A toy robot's chest needs a black trim bar on its right side, which comes down beside the neck and then turns inward toward the breastbone. It sits on a sloping chest face that runs 0.9 mm forward for each millimetre down and 0.15 mm back for each millimetre outward. Two holes of 2.64 mm run straight back through bosses 5 mm deep; from the lower hole, the upper one is 8.8 mm outward and 7.5 mm up. A raised vent frame stands outward of the bar, its edge running from 12 mm outward and 1 mm below the lower hole to 16 mm outward and 13 mm above it. Children will pick at the bar, and it must never come loose. 100,000 are needed a year.

The bar must follow a sloping face and stay on for good, with no screw showing. I mould it in ABS, the same family as a toy's shell, as two faceted lengths that meet at the bend. The edge stands 1.6 mm off the chest, measured front to back, and rises to a ridge at 4.2 mm. Along the bar's lower side the edge leans out about 30° over the sloping face, so a fingernail can catch there, and it's the studs that must hold the bar.

Two 2.5 mm studs point straight back, although the face slopes, so that bar and studs leave the mould in one direction. They taper by 0.6° a side and are rooted 1.5 mm inside the bar. Behind the bosses they are heat-formed into heads 4.4 mm across and 1.4 mm high, which can't pass the 2.64 mm holes. Two studs also keep the bar from turning.

The model, in CadQuery:

```python
"""Right collar bar, with its studs' heads formed; staked=False gives the studs as moulded.

The origin is on the ground in the toy's middle plane. z is up, the toy faces -y, and its right is -x.
The lower hole meets the chest face at (-13.5, -29.2, 235.5).
"""

import math
import cadquery as cq

PIN_DRAFT = 0.6
PEG_D, STAKE_SEAT, STAKE_HEAD = 2.5, 5, [(0, 4.4), (0.9, 4.4), (1.4, 3.2)]
YOKE_PLANE = (-14.6, 0.15, 0.9, 254)  # y at the middle, its fall across and down, from this height
COLLAR_BAR = [[(21.5, 253.4), (26.3, 253.2), (24.8, 237), (17.6, 243.2), (18.8, 249)], [(17.6, 243.2), (24.8, 237), (11, 231), (8, 232.5), (7.2, 236.3)]]
COLLAR_RIDGE = [[(22.8, 252.4), (25.3, 252.4), (23.6, 239.5), (20, 242.3)], [(20, 242.3), (23.6, 239.5), (11.4, 233.6), (9.4, 235.8)]]
COLLAR_HIGH = 4.2
COLLAR_PEGS = [(22.3, 243), (13.5, 235.5)]


def tan(degrees):
    return math.tan(math.radians(degrees))


def polyhedron(polygons):
    faces = [cq.Face.makeFromWires(cq.Wire.makePolygon(p, close=True)) for p in polygons]
    return cq.Workplane(obj=cq.Solid.makeSolid(cq.Shell.makeShell(faces)))


def facets(corners):
    """The faceted block through these corners."""
    points, sides = [cq.Vector(*p) for p in corners], {}
    for i, a in enumerate(points):
        for j, b in enumerate(points[:i]):
            for c in points[:j]:
                n = (b - a).cross(c - a)
                if n.Length < 1e-6:
                    continue
                n = n.normalized()
                over = [(p - a).dot(n) for p in points]
                if max(over) < 1e-6 or min(over) > -1e-6:
                    sides[tuple(k for k, h in enumerate(over) if abs(h) < 1e-6)] = n

    polygons = []
    for side, n in sides.items():
        outline = [points[k] for k in side]
        middle = sum(outline, cq.Vector(0, 0, 0)) * (1 / len(outline))
        u = (outline[0] - middle).normalized()
        v = n.cross(u)
        polygons.append(sorted(outline, key=lambda p: math.atan2((p - middle).dot(v), (p - middle).dot(u))))
    return polyhedron(polygons)


def grown(outline, by):
    """The outline with every edge moved out."""
    turn = math.copysign(1, sum(a[0] * b[1] - a[1] * b[0] for a, b in zip(outline, outline[1:] + outline[:1])))
    normals = [((b[1] - a[1]) * turn / math.dist(a, b), (a[0] - b[0]) * turn / math.dist(a, b)) for a, b in zip(outline, outline[1:] + outline[:1])]
    return [tuple(p[k] + by * (m[k] + n[k]) / (1 + m[0] * n[0] + m[1] * n[1]) for k in (0, 1)) for p, m, n in zip(outline, normals[-1:] + normals, normals)]


def turned(at, *steps):
    """A body of revolution about a line along y through at; each step is (distance along, diameter)."""
    profile = [(0, steps[0][0]), *((d / 2, s) for s, d in steps), (0, steps[-1][0])]
    return cq.Workplane("XY", origin=at).polyline(profile).close().revolve(360, (0, 0), (0, 1))


def stud(at, seat, staked, sunk_in=0):
    """A trim's stud along y, from at through a boss that ends at seat. As moulded it stands proud by its head's volume."""
    x, y, z = at
    tip = PEG_D - 2 * (seat + sunk_in) * tan(PIN_DRAFT)
    proud = turned(at, *STAKE_HEAD).val().Volume() / (math.pi * (tip - 0.04) ** 2 / 4)
    end = STAKE_HEAD if staked else [(proud, tip - 2 * proud * tan(PIN_DRAFT))]
    return turned((x, y - sunk_in, z), (0, PEG_D), (seat + sunk_in, tip), *((seat + sunk_in + s, d) for s, d in end))


def laid(outline, plane, lift=0):
    """Points (x, z) laid on a sloping face of the chest, and lifted forward off it."""
    y, across, down, z0 = plane
    return [(x, y + across * abs(x) + down * (z - z0) - lift, z) for x, z in outline]


def make_left_collar_bar(staked=True):
    upper, lower = [
        facets([*laid(outline, YOKE_PLANE), *laid(grown(outline, -0.1), YOKE_PLANE, 1.6), *laid(ridge, YOKE_PLANE, COLLAR_HIGH)])
        for outline, ridge in zip(COLLAR_BAR, COLLAR_RIDGE)
    ]
    bar = upper.union(lower)
    for at in laid(COLLAR_PEGS, YOKE_PLANE):
        bar = bar.union(stud(at, STAKE_SEAT, staked, 1.5))
    return bar


result = make_left_collar_bar().mirror("YZ")
```
